A small rover's box frame has four lengthwise rails, two low and two high, and one part should serve all four. Measured from the rail's middle, 20 × 20 mm cross members butt against its inner side at ±62 and ±270 mm, and 20 × 20 mm posts stand on it at ±290 mm. The high rails have no cross member at the rear 270 mm place. Cross members and posts all have an M5 thread in their end. Shells, shelves and plates are fixed along the rail too, at places that will still change.

In the worst case a bearing plate, which grips the rail 28 mm either side of its middle, carries 461 N, with the load sitting at the posts. We need eight rails a year.

Fixings that still move call for a slotted section, so I saw the rail from 20 × 20 extruded profile in 6063-T6 with 6 mm slots. At eight a year, stock profile needs only a saw and a drill. A length of 600 mm ends flush with the posts' outer faces.

Half the load at each end gives 230 N × 262 mm = 60 N m. The section's modulus is about 740 mm³, so the stress is about 81 MPa, roughly half the alloy's yield.

Each joint is one M5 screw through a 5.5 mm hole into the neighbour's end. A 9.5 mm counterbore, 6.2 mm deep, takes the head down to the slot's floor, so nothing stands out where plates lie on the rail. The hole pattern is symmetrical about the middle, so the same rail can be turned round for either side, low or high.

The model, in CadQuery:

```python
"""Long rail."""

import cadquery as cq

CLEAR = {3: 3.4, 4: 4.5, 5: 5.5}
PROFILE = 20
SLOT_DEPTH = 6.2
HEAD_ROOM = 9.5
RAIL_L = 600
CROSS_AT = (-270, -62, 62, 270)
POST_AT = (RAIL_L - PROFILE) / 2


def profile_bar(length):
    slot = [(3.1, 10.5), (3.1, 8.2), (5.5, 8.2), (5.5, 6.5), (2.8, PROFILE / 2 - SLOT_DEPTH)]
    bar = cq.Workplane("XY").box(length, PROFILE, PROFILE).edges("|X").fillet(1)
    groove = (
        cq.Workplane("YZ")
        .polyline(slot[::-1] + [(-x, y) for x, y in slot])
        .close()
        .extrude(length / 2, both=True)
    )
    for angle in (0, 90, 180, 270):
        bar = bar.cut(groove.rotate((0, 0, 0), (1, 0, 0), angle))
    return bar.cut(cq.Workplane("YZ").circle(2.1).extrude(length / 2, both=True))


side = cq.Workplane("XZ", origin=(0, -PROFILE / 2, 0))
bottom = cq.Workplane(cq.Plane((0, 0, -PROFILE / 2), (1, 0, 0), (0, 0, -1)))

result = (
    profile_bar(RAIL_L)
    .copyWorkplane(side)
    .pushPoints([(x, 0) for x in CROSS_AT])
    .cboreHole(CLEAR[5], HEAD_ROOM, SLOT_DEPTH)
    .copyWorkplane(bottom)
    .pushPoints([(x, 0) for x in (-POST_AT, POST_AT)])
    .cboreHole(CLEAR[5], HEAD_ROOM, SLOT_DEPTH)
)
```
